- Side arm of a swinging washing head; one pattern for both ends. 10 a year, wet.
- Datum: roller axis; x to the glass (at 19.5), y up (mm). Stay 10 off the glass.
- Roller bearing: 13 x 5, flanged.
- Pivot: shoulder screw, M5, at (0, 79).
- Coil spring, 8 inside, presses from behind at y = 59 with up to 25 N; its seat is at x = -9.
- Gear motor on the inner face, 42 from the roller, 42° below the rearward line: boss 16, two M3 screws 22 apart across the belt. It slides 1.5 each way. Its pulley runs 0.5 outside the arm. Belt pull 29 N, 58 stalled.
- Cross bar: M3 at (±4, 30). Spray pipe, 8 mm: (-21, 16).
- Lifting hook, 42 N: M3 at (-25, -1.6) and (-25, -9.6).
- Tray under y = -32: M3 at x = -7 and 1.

Everything on the head meets in this arm, yet all of it lies in one plane, so a flat 6 mm aluminium plate will do. It is laser-cut, and its seats and threads are then made in a jig. Both ends get every hole, which saves a second pattern.

The front edge stands at x = 9, so 10.5 mm off the glass. A tang 5 mm wide on the rear edge enters the spring and centres it: across its corners it measures 7.8 mm in the 8 mm coil.

The motor's boss and screws sit in slots along the belt's direction, for slackening and tightening. Round them the outer face is milled 2 mm deep. The button heads, 1.65 mm high, vanish in it, and the pulley can run close to the arm. That keeps the belt's pull near the motor's bearing. Only 1.15 mm of metal stands between the boss's slot and each screw slot, too little for the laser in 6 mm plate, so the screw slots are milled together with the recess.

Tray and pipe screws enter through the plate's edges, where M3 leaves 1.5 mm on each side.

CAD program (CadQuery, mm):

```python
"""Roller arm. Lies flat about the roller's axis: x runs toward the glass, y up. It hangs from its top; a tang on its back centres the spring."""

import math
import cadquery as cq

SLIP = 0.1
HTD = dict(pitch=3)
ROLLER_DRIVE = dict(profile=HTD, belt=46, big=20, small=16, slack=1.5, tight=1.5)
BRUSH = dict(boss=16, pcd=22)
ROLLER_Z = -38
ARM_T = 6
ARM_NOSE = 9
ARM_FOOT = 32
ARM_HEEL = -13
ARM_BACK = -30
ARM_SHOULDER = 24
ARM_LOBE = 18
ARM_TAP = 8
ARM_BEARING_SEAT = 12.99
ARM_LEAD_IN = 0.3
BELT_DROP = 42  # degrees by which the motor lies under the roller
ARM_RECESS_W = 28.5
ARM_RECESS = 2
PIVOT_Z = 41
SPRING_Z = 21
TANG = 5
RAM_Z = -42
SLOT_DROP = 1.6
HOOK_SCREW_U = -25
HOOK_SCREW_GAP = 8
BAR_UP = 30
BAR_SCREW = 4
PIPE_D = 8
PIPE_AT = (-21, 16)
TRAY_SCREW = (-7, 1)
PITCH = {2: 0.4, 3: 0.5, 4: 0.7, 5: 0.8, 6: 1, 8: 1.25}
CLEAR = {2: 2.4, 3: 3.4, 4: 4.5, 5: 5.5, 6: 6.6, 8: 8.4}
SIDES = (1, -1)


def pitch_radius(profile, teeth):
    return teeth * profile["pitch"] / (2 * math.pi)


def centres(drive):
    """Distance between the two pulleys under a taut belt."""
    free = (drive["belt"] - (drive["big"] + drive["small"]) / 2) * drive["profile"]["pitch"]
    return (free + math.sqrt(free**2 - 8 * pitch_radius(drive["profile"], drive["big"] - drive["small"]) ** 2)) / 4


ROLLER_CENTRES = centres(ROLLER_DRIVE)
BRUSH_AT = cq.Location((0, 0, 0), (0, 0, 1), BELT_DROP + 180) * cq.Location((ROLLER_CENTRES, 0, 0))  # the roller motor on its arm; x runs along the belt, away from the roller
HOOK_Z = RAM_Z - SLOT_DROP  # height of the lifting hook's middle, counted like ROLLER_Z
HOOK_SCREWS = [(HOOK_SCREW_U, HOOK_Z - ROLLER_Z + s * HOOK_SCREW_GAP / 2) for s in SIDES]


def pilot_depth(size, depth):
    return depth + 2.5 * PITCH[size]


pivot, spring = PIVOT_Z - ROLLER_Z, SPRING_Z - ROLLER_Z
motor_x, motor_y, _ = BRUSH_AT.toTuple()[0]
tail, high, low = motor_x - ARM_LOBE, motor_y + ARM_LOBE, motor_y - ARM_LOBE
corners = [(ARM_NOSE, -ARM_FOOT, 1), (ARM_NOSE, pivot + ARM_NOSE, 8), (-ARM_NOSE, pivot + ARM_NOSE, 8)]
corners += [(-ARM_NOSE, spring + TANG / 2, 0.5), (-ARM_NOSE - TANG, spring + TANG / 2, 1.5), (-ARM_NOSE - TANG, spring - TANG / 2, 1.5), (-ARM_NOSE, spring - TANG / 2, 0.5)]
corners += [(-ARM_NOSE, ARM_SHOULDER, 4), (ARM_BACK, ARM_SHOULDER, 6), (ARM_BACK, high, 3), (tail, high, 15), (tail, low, 16), (ARM_HEEL, low, 11), (ARM_HEEL, -ARM_FOOT, 1)]

arm = cq.Workplane("XY").polyline([(u, v) for u, v, _ in corners]).close().extrude(ARM_T)
for u, v, radius in corners:
    arm = arm.edges(cq.selectors.NearestToPointSelector((u, v, ARM_T / 2))).fillet(radius)

# bearing seat, with a lead-in from either side
top = cq.Workplane("XY", origin=(0, 0, ARM_T))
arm = (
    arm.copyWorkplane(top)
    .pushPoints([(0, 0)])
    .hole(ARM_BEARING_SEAT)
    .edges(cq.selectors.BoxSelector((-1, -1, -1), (1, 1, ARM_T + 1)))
    .chamfer(ARM_LEAD_IN)
)

# slots in which the motor slides; under the taut belt it stands at the origin, -x slackens the belt
travel = ROLLER_DRIVE["slack"] + ROLLER_DRIVE["tight"]
middle = (ROLLER_DRIVE["tight"] - ROLLER_DRIVE["slack"]) / 2
motor_plane = cq.Plane(cq.Location((0, 0, ARM_T)) * BRUSH_AT)
arm = (
    arm.copyWorkplane(cq.Workplane(motor_plane))
    .pushPoints([(middle, 0)])
    .slot2D(travel + ARM_RECESS_W, ARM_RECESS_W)
    .cutBlind(-ARM_RECESS)
    .pushPoints([(middle, 0)])
    .slot2D(travel + BRUSH["boss"] + 0.3, BRUSH["boss"] + 0.3)
    .cutBlind(-ARM_T)
    .pushPoints([(middle, s * BRUSH["pcd"] / 2) for s in SIDES])
    .slot2D(travel + CLEAR[3], CLEAR[3])
    .cutBlind(-ARM_T)
)

arm = (
    arm.copyWorkplane(top)
    .pushPoints([PIPE_AT])
    .hole(PIPE_D + SLIP)
    .pushPoints([(s * BAR_SCREW, BAR_UP) for s in SIDES])
    .hole(CLEAR[3])
    .pushPoints([(0, pivot)])  # tapped M5
    .hole(5)
    .pushPoints(HOOK_SCREWS)  # tapped M3
    .hole(3)
)

# blind tapped holes and the pilot holes under them
tray_screws = [(u, 0) for u in TRAY_SCREW]
arm = (
    arm.copyWorkplane(cq.Workplane("XZ", origin=(0, -ARM_FOOT, ARM_T / 2)))
    .pushPoints(tray_screws)
    .hole(3, ARM_TAP)
    .pushPoints(tray_screws)
    .hole(3 - PITCH[3], pilot_depth(3, ARM_TAP))
)

arm = (
    arm.copyWorkplane(cq.Workplane("ZY", origin=(ARM_BACK, PIPE_AT[1], ARM_T / 2)))
    .pushPoints([(0, 0)])  # tapped M3
    .hole(3, PIPE_AT[0] - ARM_BACK)
)

result = arm
```
